A lifter's frame turns by hand on a fixed spindle and must lock at every quarter turn. A spring-loaded pin on the fixed side does the locking. We need the replaceable piece on the turning side that it drops into.

Datum: the turning axis and the hub's flat rear face.
- The hub has a round spigot on the axis, 55.9 mm in diameter and 8 mm high. Its face has solid metal to a radius of about 50 mm above and below, but a notch on each side comes in to 40 mm.
- The pin's nose is 15.2 mm in diameter, 70 mm from the axis. Locked, its tip stops 0.5 mm short of the hub's face plane. Between stops it slides on your surface under a light spring.
- The fixed yoke begins 14 mm behind the hub's face. The pin's guide, 30 mm in diameter, stands out of it toward you and ends 10 mm behind the hub's face.

The lock must hold 160 N m. Dust and rain get in. 400 a year.

The pin drags across this surface on every turn and then hammers into a hole, with grit about. Wear steel of 450 HB suits that. It is hard as delivered, so the disc can be laser-cut without heat treatment afterwards.

The plate is 8 mm thick, level with the hub's spigot, so the nose enters by 7.5 mm. Four 16 mm holes lie at a radius of 70 mm. Their 0.8 mm of play lets the pin drop in by hand and allows about a third of a degree of turn either way. At 160 N m the hole in use takes 2.3 kN, and the 176 mm disc leaves 10 mm of metal outside it.

A 56 mm bore centres the plate on the spigot. Six M6 countersunk screws hold it at a radius of 37 mm. The first stands straight above the axis, so none falls on the hub's side notches. Sunk heads are needed: a 6 mm cap head would fill the whole gap to the yoke.

The model, in build123d:

```python
"""Wear plate; z = 0 is its rear face, on which the pin slides, and the hub's face lies at z = -8."""

from build123d import *

WEAR_D, WEAR_T, WEAR_BORE = 176, 8, 56
WEAR_SCREW_R, WEAR_SCREWS = 37, 6
INDEX_R, INDEX_HOLE, INDEX_STOPS = 70, 16, 4
CSK_HEAD = 13.44
M6_CLEAR = 6.6
DOWN = (Align.CENTER, Align.CENTER, Align.MAX)

with BuildPart() as plate:
    Cylinder(WEAR_D / 2, WEAR_T, align=DOWN)
    Hole(WEAR_BORE / 2)
    with PolarLocations(INDEX_R, INDEX_STOPS):
        Hole(INDEX_HOLE / 2)
    with PolarLocations(WEAR_SCREW_R, WEAR_SCREWS, 90):
        CounterSinkHole(M6_CLEAR / 2, CSK_HEAD / 2, counter_sink_angle=90)

result = plate.part
```
